The wrist of a prosthetic arm turns 90° each way on this piece, which passes the torque from a small reducer to the column that carries the hand. Measured from the reducer's output face, the inner ring of a crossed-roller bearing, 45 mm bore and 5 mm wide, sits from 1.5 to 6.5 mm. The output has a 4 mm pilot, four M2.5 threads on an 11 mm circle and, midway between them, four 2 mm dowels on a 12 mm circle, standing out 2.8 mm. From above, a cap is drawn onto the bearing ring by the column's four M3 screws, at x = ±16 and y = ±7 mm; its spigot reaches down to 5.75 mm. Wires pass on the +y side at 16.3 mm radius in a 5 mm grommet, and two 4 mm stop pins at the same radius, 22° to each side of them, run in a slot below. It drives 8 N m, holds 10 N m at rest and takes 25 N m of tilt.

The tilt belongs in the bearing and the torque in the dowels, so the piece can be a plain disc, drawn 5.7 mm thick. It is turned from 7075-T6, with the holes drilled and reamed afterward.

- A 48 mm shoulder, 1.5 mm thick, supports the bearing's inner ring. The seat above it is 45.01 mm, a light press.
- The disc ends 0.05 mm short of the cap's spigot, so that the M3 screws clamp the ring and not the two discs. That is too little: the ring may be 0.12 mm under its nominal width, and then the discs meet first and leave it up to 0.07 mm loose. Before it is made, the disc must be cut to 5.5 mm thick, for a gap of 0.25 mm.
- The M3 threads go right through the disc.
- A central pocket of 18 mm takes the heads of the reducer's screws and leaves a 4 mm floor under them.
- Four reamed holes of 2.01 mm slide over the dowels. At 10 N m each dowel carries 10 / (4 × 0.006) = 417 N, or 74 MPa over 2.8 mm.
- The stop pins are pressed into 3.99 mm holes beside the wire hole, so the wires travel between them and are never caught at the slot's ends.

The model, in CadQuery:

```python
"""Turntable. z counts along the forearm from the elbow axis, toward the hand; the reducer's output face lies at 183.5."""

import math
import cadquery as cq

BEARING_FIT = 0.01
DOWEL_D = 4
HUB_D = 48
ROLLER_BORE = 45
ROLLER_W = 5
ROLLER_SHAFT = ROLLER_BORE + BEARING_FIT
WRIST_CIRCLE = 11
WRIST_PILOT = 4
WRIST_DOWEL_D = 2
WRIST_DOWEL_CIRCLE = 12
WRIST_DOWEL_SEAT = WRIST_DOWEL_D + BEARING_FIT  # reamed in the driven piece, which slides onto them
TABLE_Z, TABLE_POCKET = 183.5, 18
WIRE_R = 16.3
TABLE_PIN_ANGLE = 22  # a stop pin runs in the slot on each side of the wires
FOOT_BOLTS = [(x, y) for x in (-16, 16) for y in (-7, 7)]


def polar(r, angle):
    """The point at r, turned by angle from the second axis toward the first."""
    return r * math.sin(math.radians(angle)), r * math.cos(math.radians(angle))


def circle_of(d, angles):
    return [polar(d / 2, a) for a in angles]


WRIST_BOLTS = circle_of(WRIST_CIRCLE, range(45, 360, 90))
WRIST_DOWELS = circle_of(WRIST_DOWEL_CIRCLE, range(0, 360, 90))
TABLE_PINS = circle_of(2 * WIRE_R, (-TABLE_PIN_ANGLE, TABLE_PIN_ANGLE))
CLEAR = {1.6: 1.8, 2: 2.2, 2.5: 2.7, 3: 3.4, 4: 4.5, 5: 5.5}

WRIST_ROLLER_Z = TABLE_Z + 1.5
RETAINER_Z = WRIST_ROLLER_Z + ROLLER_W
TABLE_END = RETAINER_Z - 0.8
TABLE_PROFILE = [(WRIST_PILOT, TABLE_Z), (HUB_D, TABLE_Z), (HUB_D, WRIST_ROLLER_Z), (ROLLER_SHAFT, WRIST_ROLLER_Z), (ROLLER_SHAFT, TABLE_END - 0.4),
                 (ROLLER_BORE - 0.8, TABLE_END), (TABLE_POCKET, TABLE_END), (TABLE_POCKET, TABLE_Z + 4), (WRIST_PILOT, TABLE_Z + 4)]

result = (
    cq.Workplane("XZ")
    .polyline([(d / 2, z) for d, z in TABLE_PROFILE])
    .close()
    .revolve(360, (0, 0), (0, 1))
    .copyWorkplane(cq.Workplane("XY", origin=(0, 0, TABLE_END)))
    .pushPoints(WRIST_BOLTS)
    .hole(CLEAR[2.5])
    .pushPoints(WRIST_DOWELS)
    .hole(WRIST_DOWEL_SEAT)
    .pushPoints(FOOT_BOLTS)
    .hole(3)
    .pushPoints([(0, WIRE_R)])
    .hole(5)
    .pushPoints(TABLE_PINS)
    .hole(DOWEL_D - BEARING_FIT)
)
```
